Six rods carry this moving core of a nanopositioner, and a fibre holder with a 20 mm corner pocket screws to its outer faces. From its inner corner it reaches toward -x, -y and +z: rods 3 mm thick, bonded over their last 3.3 mm and free to lean before that, run along x at y=-3.5 and -16.5, z=11.2; along y at x=-11.2, z=3.5 and 16.5; and along z at x=-3.5 and -16.5, y=-11.2, each ending 18.8 mm in. The three inner faces each take an 8 x 9 x 0.5 mm sensor plate, its front 0.62 mm below the face, and land on a stop beside it; the holder, or a cover in its place, has two M2 screws a side on an 11 mm square's diagonal, nearest holes 4, 3 and 4 mm from the pocket's walls in x, y and z, under 15 N and 0.3 N m. The plates' centres lie at y=-10, z=14.5 on the x face, x=-14.5, z=10 on the y face and x=-10, y=-14.5 on the z face, with their 8 mm sides along z, x and y; from the outer end of each a solder tag 0.8 mm wide runs 4 mm on, toward +y, -z and +x. The screws' diagonal runs to the outer corner on the x and z sides, and is the other one on the y side; on the diagonal left free the cover has open M2.5 threads, whose screws may come 1 mm through. The cover's inner edge along y is rounded to 2.1 mm. Keep it light; 600 a year.

The holder's hole pattern and the rods' reach set the block: 20.5 x 19 x 20.5 mm. Aluminium keeps it light, and 7075-T6 gives short M2 threads strength for repeated use.

Each rod passes a 3.8 mm bore, where it can lean, and then a 3.4 mm seat in the outer wall, where epoxy fills at least 0.2 mm all round. The seats run right through, so rods can be fed in from outside. Crossing bores lie 5.3 mm apart at the closest, which leaves 1.5 mm between them.

A hollow 16 mm deep from each inner face takes out weight, and some of the rods' bores open into it. Shallow recesses of 1.17 mm hold the sensor plates with 0.05 mm of glue, and the faces beside them stay whole to meet the stops.

The M2 threads are 2.9 mm deep. On the other diagonal lie plain holes 3 mm wide and 1 mm deep. It is milled: drilled while solid from the outer faces, then bored to 3.8 mm and hollowed from the inner ones.

The outer edge along y has a 2.2 mm chamfer, which clears the 2.1 mm round inside the cover. One of 1.4 mm would strike the round by 0.11 mm and hold the cover 0.09 mm off the x and z faces. There is no room for a much larger one: on the z face a rod's seat opens 0.1 mm from the chamfer.

The model, in CadQuery:

```python
"""Platform. A block about its inner corner. Each side that faces a drive has a hollow, a target's recess and two rod bores."""

import cadquery as cq

MEDIUM = 2
THREAD_PITCH = {1.6: 0.35, 2: 0.4, 2.5: 0.45, 4: 0.7}
SIZE = 40
HALF = SIZE / 2
CAP = (22.5, 23.5, 22.5)
CAP_WALLS = (2, 3.5, 2)
PITCH, HOLDER_INSET = 11, (4, 3, 4)  # the catalogue fibre holder's M2 holes, from the walls of its 20 mm corner pocket
USER_MOUTH = 3
TIP_ROOM = 1  # under each open thread, so that a screw may reach 3 deep
BLOCK_EDGE = 2.2  # clears the 2.1 round inside the cover, and a rod's seat by 0.1
HOLLOW, HOLLOW_DEPTH, CAP_TAP_DEPTH = (-8.5, -3.1, -7.5, 6, 2.6), 16, 2.9
INNER, UNDER = CAP[0] - HALF, SIZE - CAP[2]
CORNER, INNER_CORNER = (-HALF, -HALF, SIZE), cq.Vector(INNER, INNER, UNDER)
BLOCK = [CAP[0] - wall for wall in CAP_WALLS]
PATTERN = [edge + way * (wall + inset + PITCH / 2)
           for edge, way, wall, inset in zip(CORNER, (1, 1, -1), CAP_WALLS, HOLDER_INSET)]
REACH, CENTRE_LINE = 10, 10
ROD_X, CHEEK_Y = -11.2, 6.5
RODS = [(ROD_X, y) for y in (-CHEEK_Y, CHEEK_Y)]
PUSH_GAP = 0.13
LAND_Z = REACH - PUSH_GAP
ROD_L = 20.3
ROD_Z = 8.5
ROD_END = 3.3
ROD_BORE = 3.8
ROD_SEAT = 3.4
ROD_BORE_DEPTH = ROD_Z + ROD_L - ROD_END - REACH
SENSOR, SENSOR_X, SENSOR_GAP, GLUE_LINE = (8, 9, 0.5), -14.5, 0.2, 0.05
TAG = (0.8, 4)
SENSOR_PLAY = 1
PROBE_Z = LAND_Z + GLUE_LINE
TARGET_Z = PROBE_Z + SENSOR[2] + SENSOR_GAP
TARGET_DEPTH = TARGET_Z + SENSOR[2] + GLUE_LINE - REACH
SENSOR_EDGE = SENSOR_X - SENSOR[0] / 2
TARGET_ROOMS = [
    (-CAP[0], SENSOR_EDGE + SENSOR[0] + SENSOR_PLAY, -SENSOR[1] / 2 - SENSOR_PLAY, SENSOR[1] / 2 + SENSOR_PLAY, 1.6),
    (-CAP[0], SENSOR_EDGE + TAG[0] + SENSOR_PLAY, -CENTRE_LINE - 2, 0, 1.6)]
BACK, FLOOR = INNER + REACH, UNDER - REACH
CENTRE = INNER_CORNER + cq.Vector(-1, -1, 1) * CENTRE_LINE
DRIVES = [
    cq.Plane((BACK, CENTRE.y, UNDER), xDir=(0, 0, -1), normal=(-1, 0, 0)),
    cq.Plane((INNER, BACK, CENTRE.z), xDir=(1, 0, 0), normal=(0, -1, 0)),
    cq.Plane((CENTRE.x, INNER, FLOOR), xDir=(0, 1, 0), normal=(0, 0, 1)),
]
CAP_FACES = [
    cq.Plane((-HALF, PATTERN[1], PATTERN[2]), xDir=(0, -1, 0), normal=(-1, 0, 0)),
    cq.Plane((PATTERN[0], -HALF, PATTERN[2]), xDir=(1, 0, 0), normal=(0, -1, 0)),
    cq.Plane((PATTERN[0], PATTERN[1], SIZE), xDir=(1, 0, 0), normal=(0, 0, 1)),
]
CAP_SCREWS = [(s * PITCH / 2, s * PITCH / 2) for s in (-1, 1)]
USER_HOLES = [(s * PITCH / 2, -s * PITCH / 2) for s in (-1, 1)]


def from_corner(plane, z):
    """A plane moved along its normal, seen from the inner corner."""
    return cq.Plane(plane.origin + plane.zDir * z - INNER_CORNER, plane.xDir, plane.zDir)


def span(x0, x1, y0, y1, radius):
    """A rectangle given by its sides."""
    return (
        cq.Sketch()
        .push([((x0 + x1) / 2, (y0 + y1) / 2)])
        .rect(x1 - x0, y1 - y0)
        .reset()
        .vertices()
        .fillet(radius)
    )


platform = (
    cq.Workplane("XY")
    .box(*BLOCK, centered=False)
    .translate((-BLOCK[0], -BLOCK[1], 0))
    .edges("|Y and <X and >Z")
    .chamfer(BLOCK_EDGE)
)
for drive, face, wall in zip(DRIVES, CAP_FACES, CAP_WALLS):
    side = from_corner(drive, REACH)
    for rooms, depth in [([HOLLOW], HOLLOW_DEPTH), (TARGET_ROOMS, TARGET_DEPTH)]:
        for room in rooms:
            platform = platform.cut(cq.Workplane(side).placeSketch(span(*room)).extrude(depth))
    for diameter, depth in [(ROD_BORE, ROD_BORE_DEPTH), (ROD_SEAT, SIZE)]:
        platform = platform.cut(cq.Workplane(side).pushPoints(RODS).circle(diameter / 2).extrude(depth))
    platform = (
        platform.copyWorkplane(cq.Workplane(from_corner(face, -wall)))
        .pushPoints(CAP_SCREWS)
        .hole(MEDIUM, CAP_TAP_DEPTH)
        .pushPoints(CAP_SCREWS)
        .hole(MEDIUM - THREAD_PITCH[MEDIUM], CAP_TAP_DEPTH + 1.5 * THREAD_PITCH[MEDIUM])
        .pushPoints(USER_HOLES)
        .hole(USER_MOUTH, TIP_ROOM)
    )

result = platform
```
